A miniature coax cable plugs in here on the vacuum side of a flange; its coupling has a 10-32 female thread. The flange offers a seat 9.6 across and 1 deep below its floor, then a 6.75 hole, and the joint to it must be vacuum-tight with no trapped gap on the vacuum side. Behind, 4.5 below the floor, a thin metal sleeve (4.7 outside, 3.6 bore) is welded on in line. Inside sits a plastic insulator with a 2.75 shank and a 3.05 head, pushed in from the front until its face is 0.8 below the front end; a barb on its shank, 2.85 across, then springs out 5 below the floor. The part carries the signal's return current, is baked at 165 °C, and is needed 800 times a year.

One piece of 304, turned from bar, serves as thread, shoulder and vacuum wall.

- **Shoulder:** 9.5 across and 1 thick, it fills the seat. Its edge comes flush with the floor, so the weld closes the gap on the vacuum side.
- **Thread:** 10-32, ending 4.3 above the floor. A relief 3.8 across and 1.2 long lets the plug's coupling run fully home; 0.55 of wall remains there.
- **Barrel:** 4.7 across, matching the sleeve and clearing the flange hole by 1. A pilot of 3.56, 0.4 long, enters the sleeve with 0.02 a side and centres the butt weld.
- **Bore:** 2.7, a light press on the 2.75 shank. The mouth is 3.1 across and 1.8 deep and ends in a 90 degree cone. The insulator's head stops on that cone, which sets its depth. The bake eases the press; the barb, 0.1 behind the pilot's end, then keeps the insulator in.

The part in build123d (millimetres):

```python
"""Receptacle shell: z = 0 is the flange's floor, and z points down into the flange, so the thread lies at negative z."""

from build123d import *

SHELL_SEAT_DEPTH = 1
UNF10_D = 4.83
SHELL_NOSE, SHELL_LEAD, SHELL_RIM_D, SHELL_LAND_D, SHELL_PROUD = 4.3, 0.5, 9.5, 7.5, 0.3
SHELL_NECK_D, SHELL_NECK_L, SHELL_BORE, SHELL_MOUTH, SHELL_MOUTH_L = 3.8, 1.2, 2.7, 3.1, 1.8
PILOT_D, PILOT_L = 3.56, 0.4  # centres the seal sleeve for its butt weld
SLEEVE_Z = 4.5
SLEEVE_D = 4.7
CONE_Z = SHELL_MOUTH_L - SHELL_NOSE + SHELL_MOUTH / 2  # apex of the mouth's 90 degree cone
UP = (Align.CENTER, Align.CENTER, Align.MIN)


def section(*corners):
    """Half section through (radius, z) corners, to be revolved about z."""
    with BuildSketch(Plane.XZ) as half:
        with BuildLine():
            Polyline(*corners, close=True)
        make_face()
    return half.sketch


crest, neck, rim, mouth = UNF10_D / 2, SHELL_NECK_D / 2, SHELL_RIM_D / 2, SHELL_MOUTH / 2
run_out = -SHELL_PROUD - SHELL_NECK_L
with BuildPart() as shell:
    revolve(section((0, -SHELL_NOSE), (crest - SHELL_LEAD, -SHELL_NOSE), (crest, SHELL_LEAD - SHELL_NOSE), (crest, run_out),
                    (neck, run_out), (neck, -SHELL_PROUD), (SHELL_LAND_D / 2, -SHELL_PROUD), (rim, 0), (rim, SHELL_SEAT_DEPTH),
                    (SLEEVE_D / 2, SHELL_SEAT_DEPTH), (SLEEVE_D / 2, SLEEVE_Z), (0, SLEEVE_Z)), Axis.Z)
    Cylinder(PILOT_D / 2, SLEEVE_Z + PILOT_L, align=UP)
    Hole(SHELL_BORE / 2)
    revolve(section((0, -SHELL_NOSE), (mouth, -SHELL_NOSE), (mouth, CONE_Z - mouth), (0, CONE_Z)), Axis.Z, mode=Mode.SUBTRACT)

result = shell.part
```
